Where the spindle leaves the housing of a driven tool holder, this cover holds a lip seal (30 x 37 x 4 mm) and keeps coolant and chips out of the nose bearing. The housing has a pocket 55.2 x 46.2 mm with 5.6 mm corner radii, 3 mm deep; from its floor, counting inward, a 42 mm bore leads to the bearing's outer ring at 4.5 mm, with an O-ring laid in the floor round the bore, while the inner ring starts at 1.5 mm and widens with its cage from 32 to 39.5 mm diameter. Outside, the spindle's 30 mm seal land ends at a 45 mm collar that turns 4.3 mm in front of the pocket floor; the cover carries no bearing load, and we need 300 a year.

The seal must run true to the spindle, so the cover centres itself in the bearing's own bore with a 41.98 mm spigot, 3.5 mm long. It stops 1 mm short of the outer ring and so can't disturb the bearing. Inside, the spigot is opened to 39.6 mm to clear the cage.

The flange is 55 x 46 mm and 4 mm thick, which leaves 0.3 mm to the turning collar. That narrow gap keeps larger chips out. A lip of 31 mm bore, 0.8 mm thick, backs the seal and shields it.

Four low-head M4 screws at 22 and 17 mm from the centre lines stand outside the O-ring. Their heads sink 2.8 mm, level with the face.

Stainless 303 stays bright in emulsion. Spigot and seal seat are turned in one chucking, so they are concentric, and the outline and screw holes are milled.

The model, in build123d:

```python
"""Front cover. Z counts inward from its outer face, so the pocket's floor is at z = 4."""

from collections import namedtuple
from build123d import *

Holes = namedtuple("Holes", "places along d depth thread counterbore countersink reamed", defaults=(None, None, None, False))
Z = Vector(0, 0, 1)
PLAY = 0.02
LEAD, LEAD_D = 0.7, 0.8  # 30 degree lead-in for bearings and seals: its length, and what it takes of the diameter
POINT = 0.18
NOSE_BEARING = (25, 42, 12, 12, 9)
NOSE_SEAL = (30, 37, 4)
COVER_W = 55
COVER_H = 46
COVER_R = 5.5
COVER_SCREWS = [(y, z) for y in (-22, 22) for z in (-17, 17)]
FLANGE_T, COVER_T, COVER_LIP = 4, 7.5, (31, 0.8)  # the lip backs the nose seal and keeps chips from it
COVER_STEP = (39.6, 5)  # clears the bearing's cage
COVER_BORE = [(COVER_STEP[0], COVER_T), COVER_STEP, (NOSE_SEAL[1] + LEAD_D, COVER_STEP[1]), (NOSE_SEAL[1], COVER_STEP[1] - LEAD),
              (NOSE_SEAL[1], COVER_LIP[1]), COVER_LIP]
COVER_SPIGOT_D = NOSE_BEARING[1] - PLAY
COVER_HOLES = Holes([(*p, 0) for p in COVER_SCREWS], Z, 4.5, FLANGE_T + 0.5, counterbore=(7.5, 2.8))


def spun(*points, mode=Mode.ADD, on=Plane.XY):
    """Revolves an outline of (diameter, z) about the normal of a plane."""
    with BuildSketch(on.location * Plane.XZ.location) as outline:
        Polygon(*[(d / 2, z) for d, z in points], align=None)
    revolve(outline.sketch, Axis(on.origin, on.z_dir), mode=mode)


def drill(*groups):
    """Sinks each group of holes, with its point, thread, counterbore and countersink."""
    for h in groups:
        steps = [step for step in (h.counterbore, h.thread and h.thread[::2], (h.d, h.depth)) if step]
        mouth = h.countersink or steps[0][0]
        wall, top = [(mouth, 0)] * bool(h.countersink), (mouth - steps[0][0]) / 2
        for d, depth in steps:
            wall, top = [*wall, (d, top), (d, depth)], depth
        for place in h.places:
            spun((0, -h.d), (mouth, -h.d), *wall, (0, h.depth + (0 if h.reamed else POINT * h.d)),
                 mode=Mode.SUBTRACT, on=Plane(place, z_dir=h.along))


with BuildPart() as cover:
    with BuildSketch():
        RectangleRounded(COVER_W, COVER_H, COVER_R)
    extrude(amount=FLANGE_T)
    with BuildSketch():
        Circle(COVER_SPIGOT_D / 2)
    extrude(amount=COVER_T)
    spun((0, COVER_T), *COVER_BORE, (COVER_LIP[0], 0), (0, 0), mode=Mode.SUBTRACT)
    drill(COVER_HOLES)

result = cover.part
```
